The base of an adjustable prop under a hot extruder barrel.

- Stands on a flat sheet-steel deck, which is the datum. Two tapped M6 holes in the pad under it lie 26 mm either side of the prop's axis, in line with the barrel.
- Above it is a column 40 mm across with an M20 thread 40 deep in its lower end. At nominal height that end is 24 mm above the deck. A locknut, 10 high and 30 across flats, jams against it from below.
- Carries up to 740 N downward, centred about 12 mm off the prop's axis, toward the barrel's fixed end.
- The barrel slides lengthwise as it heats, 95 mm above the deck, and drags with up to 150 N.
- Must allow height setting with the screws in place. Wet cleaning.
- 12 a year.

Drag is what could upset this piece: 150 N × 95 mm = 14 Nm. It is worst as the barrel cools and drags toward its fixed end, the side on which the load lies. A base 68 mm across stands on 65 mm inside its bottom chamfer, and so resists 740 × (32.5 - 12) = 15 Nm by weight alone. That is barely enough, so the two M6 screws hold the base down as well as locate it. Even with no help from the weight, the far one would carry only 14 Nm / 58.5 mm = 240 N. The same width leaves the screw heads room between the locknut's corners and the rim.

The base is 8 thick and the M20 stud rises to 55, which puts 31 mm of thread in the column at nominal height. Bending at the stud's root, from the drag and the off-centre load together, is about 46 MPa, so plain 304 is ample.

I turn base and stud from one 70 mm bar. It wastes some bar, but at this number that is cheaper than welding a stud on and squaring it afterwards.

The part in OpenSCAD (millimetres):

```openscad
// Support foot.

$fn = 96;

FOOT_T = 8;
FOOT_STUD = 55;
FOOT_SCREWS = [[-26, 0], [26, 0]];
FOOT_D = 68;
M20 = 20;
CLEAR_M6 = 6.6;
LEAD = 1.5;
eps = 0.01;

module hole(diameter, start, end, at = [[0, 0]]) {
    for (p = at)
        translate([p[0], p[1], start - eps])
            cylinder(d = diameter, h = end - start + 2 * eps);
}

// A closed profile of [diameter, z] about Z.
module turned(profile) {
    rotate_extrude()
        polygon([for (p = profile) [p[0] / 2, p[1]]]);
}

difference() {
    // A stepped shaft along Z with chamfered ends.
    turned([
        [0, 0],
        [FOOT_D - 2 * LEAD, 0],
        [FOOT_D, LEAD],
        [FOOT_D, FOOT_T],
        [M20, FOOT_T],
        [M20, FOOT_STUD - LEAD],
        [M20 - 2 * LEAD, FOOT_STUD],
        [0, FOOT_STUD]
    ]);
    hole(CLEAR_M6, 0, FOOT_T, at = FOOT_SCREWS);
}
```
